This housing encloses the motor of a mixer's head and joins the head to its stand; x runs back along the motor's axis from a datum 20 mm ahead of the housing's open front. There it fits over a spigot 77.9 mm across and 9.5 mm long, to which an M2.5 screw in each flank holds it at x = 27; a rating plate on the flank at -y hangs on one of these and on a third M2.5 screw at x = 95; inside are a 54 mm motor ending at x = 116, a 70 mm baffle on its end and a 48 mm fan behind, and on both flanks 14 mm brush caps at x = 108 must stay reachable. Below, a 29 mm wide steel shoe screws to a seat that falls 20 degrees to the rear through a point at x = 72, 63.5 mm under the axis; a 7.8 mm earthed cord enters from the rear and must be clamped and spliced where a repairer can reach it; and a handle pulls with 57 N on an M4 screw at x = 130.5, 14.5 mm above the axis, on 60,000 mixers a year.

Sixty thousand a year pay for a die with slides, so barrel, tail, shoe seat and cord boss are one aluminium A380 casting, enamelled outside. The die draws along the axis: the barrel tapers 1 degree inside and out, which keeps its wall at 2.7 mm.

Air enters by six slots in one flank beside the motor. It leaves by five slots under the tail and two triangles in its end, beyond the baffle, so the fan has to draw it past the windings.

The sloping wedge under the barrel holds a pocket 34 by 22 mm, which the shoe covers. In it are two bosses for the cord's clamp, one for an M4 earth screw, and an 8 mm hole through a wall thinned to 1.5 mm for a grommet. The earth screw's seat is masked from the enamel, so that the earth tag lies on bare metal. The cord's boss is tapped M12 × 1.

Openings of 15 mm clear the brush caps, and a flat at x = 130.5 takes the handle's heel.

The part in CadQuery (millimetres):

```python
"""Motor housing."""

from math import radians, tan
import cadquery as cq

M25_HOLE = 2.7
M4_HOLE = 4.5
BARREL_R = 41.8
SEAM_X = 20
BARREL_END = 130
WALL = 2.7
TAPER = 1
SLOT_WIDTH, SLOT_PITCH, INLET, OUTLET = 3, 5.5, (48, 26, 6), (129.5, 22, 5)  # air slots: x, length, count
BRUSH_X = 108
BRUSH_CAP_D = 14
PLATE_X = 61
PLATE_HOLES = 68
CORD_Z = -47
CORD_END = 105
CORD_BOSS_R = 7.5
CORD_BORE = 9.5
CORD_THREAD = 12
CORD_SEAT = 12
POCKET_X, POCKET_W, POCKET_Z, WINDOW_X, WINDOW_ANGLE, WINDOW_RECESS_D = (36, 70.2), 22, -43, 55, 6, 13  # wiring pocket under the shoe
GROMMET_HOLE = 8
GROMMET_T = 1.5
CLAMP_X = 65
CLAMP_Y = 7.7
CLAMP_Z = -49.3
CLAMP_BOSS_D = 6.5
BOND_AT = (57, 7, -45.5)
WEDGE_AT, WEDGE_SLOPE, WEDGE_W = (72, 0, -63.5), 20, 27
SHOE_SCREW_X = -45.5
SHOE_SCREW_Y = 6.5
TAB_SCREW_Y = 8
TAB_SCREW_Z = 7.8
HANDLE_W = 16
HANDLE_SEAT_X = 130.5
HANDLE_HEEL_Z = 9
HANDLE_SCREW_Z = 14.5
ORIGIN, X_DIR, Y_DIR, Z_DIR = (0, 0, 0), (1, 0, 0), (0, 1, 0), (0, 0, 1)
SLOPE = cq.Location(WEDGE_AT, Y_DIR, WEDGE_SLOPE)  # within the head
WINDOW = (cq.Location(ORIGIN, X_DIR, 180 - WINDOW_ANGLE)
          * cq.Location((SEAM_X, 0, BARREL_R - WALL + GROMMET_T), Y_DIR, TAPER)
          * cq.Location((WINDOW_X - SEAM_X, 0, 0)))  # within the head, square to its bore, z outward
SIDES = [cq.Location((SEAM_X, side * BARREL_R, 0), Z_DIR, -side * TAPER) * cq.Location(ORIGIN, X_DIR, -side * 90)
         for side in (-1, 1)]  # on the barrel's flanks, z outward
PLATE_SCREWS = [PLATE_X - SEAM_X + side * PLATE_HOLES / 2 for side in (-1, 1)]


def outline(corners):
    """A face from corners (x, y) or (x, y, radius)."""
    face = cq.Sketch().polygon([c[:2] for c in (*corners, corners[0])])
    for x, y, radius in (c for c in corners if len(c) > 2):
        face = face.vertices(cq.selectors.NearestToPointSelector((x, y, 0))).fillet(radius).reset()
    return face


def hole(place, d, depth, **more):
    """A drilled hole that enters at a place and runs along its -z."""
    return dict(place=place, d=d, depth=depth, **more)


def drill(body, holes):
    """Cuts holes, with their points and threads, from a body."""
    for h in holes:
        r = h["d"] / 2
        mouth = h.get("tap", 2 * r) / 2
        wall = [(mouth, -h["tap_depth"]), (r, -h["tap_depth"])] if "tap" in h else []
        profile = [(0, 1), (mouth, 1), *wall, (r, -h["depth"]), (0, -h["depth"] - 0.6 * r)]
        cutter = cq.Workplane("XZ").polyline(profile).close().revolve(360, (0, 0, 0), (0, 1, 0))
        body = body.cut(cq.Workplane(obj=cutter.val().moved(h["place"])))
    return body


SHOE_SCREWS = [*[SLOPE * cq.Location((SHOE_SCREW_X, y, 0), X_DIR, 180) for y in (-SHOE_SCREW_Y, SHOE_SCREW_Y)],
               *[SLOPE * cq.Location((0, y, TAB_SCREW_Z), Y_DIR, 90) for y in (-TAB_SCREW_Y, TAB_SCREW_Y)]]
CORD_MOUTH = cq.Location((CORD_END, 0, CORD_Z), Y_DIR, 90)
HANDLE_REAR = cq.Location((HANDLE_SEAT_X, 0, HANDLE_SCREW_Z), Y_DIR, 90)
CLAMP_SCREWS = [cq.Location((CLAMP_X, side * CLAMP_Y, CLAMP_Z), X_DIR, 180) for side in (-1, 1)]
BOND = cq.Location(BOND_AT, Y_DIR, 180)
HOUSING_HOLES = [
    *[hole(cq.Location((BRUSH_X, side * BARREL_R, 0), X_DIR, -side * 90), BRUSH_CAP_D + 1, 7) for side in (-1, 1)],
    *[hole(side * cq.Location((PLATE_SCREWS[0], 0, 0)), M25_HOLE, 5) for side in SIDES],
    hole(SIDES[0] * cq.Location((PLATE_SCREWS[1], 0, 0)), 2.05, 6, tap=2.5, tap_depth=5),
    *[hole(place, 2.5, 12, tap=3, tap_depth=11) for place in SHOE_SCREWS],
    hole(HANDLE_REAR, M4_HOLE, 6),
    *[hole(place, 2.5, 13, tap=3, tap_depth=9) for place in CLAMP_SCREWS],
    hole(BOND, 3.3, 11, tap=4, tap_depth=9.5),
    hole(WINDOW, GROMMET_HOLE, GROMMET_T + 1),
    hole(CORD_MOUTH, CORD_BORE, CORD_END - POCKET_X[1] + 0.3),
    hole(CORD_MOUTH, CORD_THREAD - 1, CORD_SEAT, tap=CORD_THREAD, tap_depth=8)]


def between(one, other):
    """A test for the edges along which two joined solids meet."""
    def meets(edge):
        middle = cq.Vertex.makeVertex(*edge.positionAt(0.5).toTuple())
        return all(middle.distance(solid.val()) < 0.01 for solid in (one, other))
    return meets


def housing_foot():
    """The wedge that the shoe is screwed to, and the cord's boss."""
    section = [(-WEDGE_W / 2, -66), (WEDGE_W / 2, -66), (WEDGE_W / 2 + 1, -30), (-WEDGE_W / 2 - 1, -30)]
    wedge = (
        cq.Workplane(cq.Plane(SLOPE * cq.Location(cq.Plane.XZ())))
        .placeSketch(outline([(-70, 0), (0, 0, 1.5), (0, 32), (-70, 32)]))
        .extrude(WEDGE_W, both=True)
        .intersect(cq.Workplane("YZ", origin=(SEAM_X, 0, 0)).polyline(section).close().extrude(70))
    )
    boss = (
        cq.Workplane("YZ", origin=(CORD_END, 0, CORD_Z))
        .moveTo(-CORD_BOSS_R, 0)
        .threePointArc((0, -CORD_BOSS_R), (CORD_BOSS_R, 0))
        .lineTo(CORD_BOSS_R, 10)
        .lineTo(-CORD_BOSS_R, 10)
        .close()
        .extrude(-33, taper=-0.7)
    )
    return wedge.union(boss)


def housing_body():
    fall = tan(radians(TAPER))
    barrel = (
        cq.Workplane("XY")
        .placeSketch(outline([(SEAM_X, 0), (SEAM_X, -BARREL_R),
                              (BARREL_END - 1, -BARREL_R + fall * (BARREL_END - SEAM_X), 21), (BARREL_END, 0)]))
        .revolve(360, (0, 0, 0), (1, 0, 0))
    )
    tail = (
        cq.Workplane("XZ")
        .placeSketch(outline([(100, 36), (139, 34, 21), (145.5, 0, 60), (148, -34.5, 7.5), (100, -35.7)]))
        .extrude(30, both=True)
        .intersect(
            cq.Workplane("YZ", origin=(95, 0, 0))
            .polyline([(-21, -40), (21, -40), (13.5, 40), (-13.5, 40)]).close()
            .extrude(60, taper=1.5)
        )
        .faces("<Y or >Y").edges("not <X").fillet(4.5)
    )
    before = barrel.union(tail).edges().filter(between(barrel, tail)).fillet(7)
    foot = housing_foot()
    body = (
        before.union(foot)
        .edges().filter(between(before, foot))
        .filter(lambda e: SEAM_X + 1 < e.positionAt(0.5).x < CORD_END - 1)
        .fillet(1.5)
    )
    # the handle's seat
    near = HANDLE_W / 2 + 0.05
    far = near + 30 * tan(radians(1))
    seat = (
        cq.Workplane("XZ")
        .polyline([(HANDLE_SEAT_X, HANDLE_HEEL_Z), (150, HANDLE_HEEL_Z - 0.6), (150, 40),
                   (HANDLE_SEAT_X - 9, 40), (HANDLE_SEAT_X, 22)]).close()
        .extrude(HANDLE_W, both=True)
        .intersect(
            cq.Workplane("XY")
            .polyline([(120, -near), (150, -far), (150, far), (120, near)]).close()
            .extrude(50, both=True)
        )
    )
    return body.cut(seat)


def housing_room():
    """The hollow for the motor, baffle and fan, which runs on into the tail."""
    mouth, end = BARREL_R - WALL, BARREL_END - 3
    bore = (
        cq.Workplane("XZ")
        .placeSketch(outline([(SEAM_X, 0), (SEAM_X, mouth),
                              (end, mouth - tan(radians(TAPER)) * (end - SEAM_X), 17), (end, 0)]))
        .revolve(360, (0, 0, 0), (1, 0, 0))
    )
    return (
        cq.Workplane("YZ", origin=(143, 0, 0))
        .placeSketch(outline([(-15.5, -31.5, 3), (15.5, -31.5, 3), (12.5, 5, 3), (-12.5, 5, 3)]))
        .extrude(-30, taper=-1.5)
        .faces(">X").edges().fillet(1.5)
        .union(bore)
    )


def housing_vents():
    return (
        cq.Workplane("YZ", origin=(142, 8.5, -16))
        .placeSketch(outline([(-4.5, 0, 1), (4.5, 0, 1), (0, 12, 1)]))
        .extrude(8, taper=-3)
        .mirror("XZ", union=True)
    )


def air_slots(origin, normal, x, length, count):
    """Inlets in the far flank, outlets under the tail."""
    return (
        cq.Workplane(cq.Plane(origin, X_DIR, normal))
        .center(x, 0)
        .rarray(1, SLOT_PITCH, 1, count)
        .slot2D(length, SLOT_WIDTH - 0.6)
        .extrude(11, taper=-2.5)
    )


def housing_slots():
    return [air_slots((0, 33, 0), (0, 1, 0), *INLET), air_slots((0, 0, -28.5), (0, 0, -1), *OUTLET)]


def wiring_pocket():
    """Holds the cord's clamp, the earth screw and the splices."""
    pocket = (
        cq.Workplane("XY", origin=(sum(POCKET_X) / 2, 0, POCKET_Z))
        .placeSketch(cq.Sketch().rect(POCKET_X[1] - POCKET_X[0], POCKET_W).vertices().fillet(1.5).reset())
        .extrude(-23, taper=-1)
    )
    clamp_bosses = (  # bosses of the clamp
        cq.Workplane("XY", origin=(0, 0, CLAMP_Z))
        .pushPoints([(CLAMP_X, side * POCKET_W / 2) for side in (-1, 1)])
        .slot2D(POCKET_W - 2 * CLAMP_Y + CLAMP_BOSS_D, CLAMP_BOSS_D, 90)
        .extrude(POCKET_Z - CLAMP_Z, taper=-2)
    )
    bond_boss = (
        cq.Workplane("XY", origin=(BOND_AT[0] + 2, BOND_AT[1] + 2, BOND_AT[2]))
        .placeSketch(cq.Sketch().rect(12, 12).vertices().fillet(3.5).reset())
        .extrude(POCKET_Z - BOND_AT[2], taper=-2)
    )
    x, y, _ = WINDOW.toTuple()[0]
    recess = (
        cq.Workplane("XY", origin=(x, y, POCKET_Z))
        .circle(WINDOW_RECESS_D / 2)
        .extrude(5, taper=3)
        .intersect(cq.Workplane(cq.Plane(WINDOW)).box(20, 20, 10, centered=(True, True, False)))
        .faces(">Z").edges().fillet(0.5)
    )
    return pocket.cut(clamp_bosses).cut(bond_boss).union(recess)


housing = housing_body()
for cut in (housing_room(), housing_vents(), wiring_pocket(), *housing_slots()):
    housing = housing.cut(cut)

result = drill(housing, HOUSING_HOLES)
```
